When a robot vacuum drives into its charging dock, two sprung contacts have to touch the pads under its nose. Each carries 0.6 A at 19 V. Design the contact; we need 100,000 a year.

Measure from the fixing hole toward the robot, heights from the floor.
- Seat: a boss at height 7 with a pilot hole for a 2.2 mm screw. A rib 6.2 to 7.8 mm ahead supports the contact at the same height, between two posts 14.2 mm apart.
- The lead is soldered on 4.5 mm behind the hole.
- The dock's wall has a notch 16 mm wide, open up to height 9.
- Pad: 18 mm square, centre at 68.5 mm, face at height 9.5. It arrives from the front, sliding.
- Below runs a plastic tongue with its top at 3.5 mm, which ends at 82 mm.

Floors are uneven, so the pad may come lower. Expect several dockings a day, in household dust.

It must be spring and conductor in one, so I stamp it from phosphor bronze strip, 14 × 0.7 mm, and plate it with nickel against tarnish. The width fits between the posts and leaves 2 mm to each side on a pad that arrives straight.

From the screw it runs flat through the notch, then climbs at 25° to a level crown 12 mm long. Beyond that a 14 mm tail slopes down, so an arriving pad rides up on it instead of catching an edge.

A pressed crown tips forward, so the pad bears on the end nearest the screw, 54.7 mm from the rib. The rate is 3 × 110,000 × 0.40 / 54.7³ = 0.81 N/mm. After about 2.6 mm the tail meets the tongue; the stress is then 101 MPa, far from yielding.

The free crown's top stands at 11.5 mm, 2 mm above the face of a pad at nominal height. A crown at 9.5 mm, exactly the pad's height, would touch without pressing, and only a lower pad would add force: a nickel-plated contact needs about 1 N, and that one would have none. Here a pad at nominal height meets 2 × 0.81 = 1.6 N. The tail meets the tongue when the pad comes about 0.6 mm lower still; beyond that the contact props the nose.

Together the two contacts push the nose up with 3.2 N. A lighter nose rises until they balance, so I ask the robot's designer for at least 2 N on it with a full bin, 1 N for each contact. Charging trials must show whether that force is enough in household dust.

The part in FreeCAD (millimetres):

```python
"""Dock contact. x runs from its screwed end toward the robot, with the fixing hole at x = 6; z = 0 is the top of the boss, 7 mm above the floor."""

import math
import FreeCAD as App
import Part
from FreeCAD import Vector

SMALL_CLEAR = 2.5
FLOOR = 10
PAD_AT = (107, 37.5)
PAD_T = 0.5
DOCK_R = 183.5
DOCK_BASE = 3.5
CONTACT_W, CONTACT_T, CONTACT_BEND_R, CONTACT_SLOPE, CONTACT_SCREW_X = 14, 0.7, 2, 25, -8
CONTACT_FOOT, CONTACT_HOLE_X, CONTACT_CROWN, CONTACT_TAIL = 3.5, 6, 12, 14
CONTACT_PRESS = 2  # a pad at nominal height presses the free crown down by this much


def polar(r, angle, about=(0, 0)):
    return about[0] + r * math.cos(math.radians(angle)), about[1] + r * math.sin(math.radians(angle))


CONTACT_Z = DOCK_BASE + CONTACT_FOOT


def contact_runs():
    """Straight lengths of a dock contact from its screwed end, and the bend after each (up is positive)."""
    slope, mid = math.radians(CONTACT_SLOPE), CONTACT_BEND_R + CONTACT_T / 2
    ramp = (FLOOR - PAD_T + CONTACT_PRESS - CONTACT_T - CONTACT_Z - 2 * mid * (1 - math.cos(slope))) / math.sin(slope)
    reach = CONTACT_SCREW_X + CONTACT_HOLE_X - (PAD_AT[0] - DOCK_R)
    return [(reach - CONTACT_CROWN / 2 - ramp * math.cos(slope) - 2 * mid * math.sin(slope), CONTACT_SLOPE), (ramp, -CONTACT_SLOPE), (CONTACT_CROWN, -CONTACT_SLOPE), (CONTACT_TAIL, 0)]


def strip_section(runs, thick, bend_r):
    """The side view of a bent strip that starts along x, with its underside on z = 0."""
    at, heading, mid = (0, thick / 2), 0, bend_r + thick / 2
    under, over = [], []
    for length, bend in runs:
        end = polar(length, heading, at)
        for side, turn in ((under, -90), (over, 90)):
            (x1, z1), (x2, z2) = (polar(thick / 2, heading + turn, p) for p in (at, end))
            side.append(Part.LineSegment(Vector(x1, 0, z1), Vector(x2, 0, z2)))
        if bend:
            way = math.copysign(90, bend)
            centre = polar(mid, heading + way, end)
            for side, turn in ((under, -90), (over, 90)):
                r = bend_r if turn == way else bend_r + thick
                points = [polar(r, heading - way + bend * t, centre) for t in (0, 0.5, 1)]
                side.append(Part.Arc(*[Vector(x, 0, z) for x, z in points]))
            heading += bend
            at = polar(mid, heading - way, centre)
    tip = Part.LineSegment(under[-1].EndPoint, over[-1].EndPoint)
    root = Part.LineSegment(over[0].StartPoint, under[0].StartPoint)
    return Part.Face(Part.Wire([curve.toShape() for curve in under + [tip] + over[::-1] + [root]]))


section = strip_section(contact_runs(), CONTACT_T, CONTACT_BEND_R)
contact = section.translated(Vector(0, -CONTACT_W / 2, 0)).extrude(Vector(0, CONTACT_W, 0))
contact = contact.cut(Part.makeCylinder(SMALL_CLEAR / 2, 2, Vector(CONTACT_HOLE_X, 0, -1)))

result = contact
Part.show(result)
```
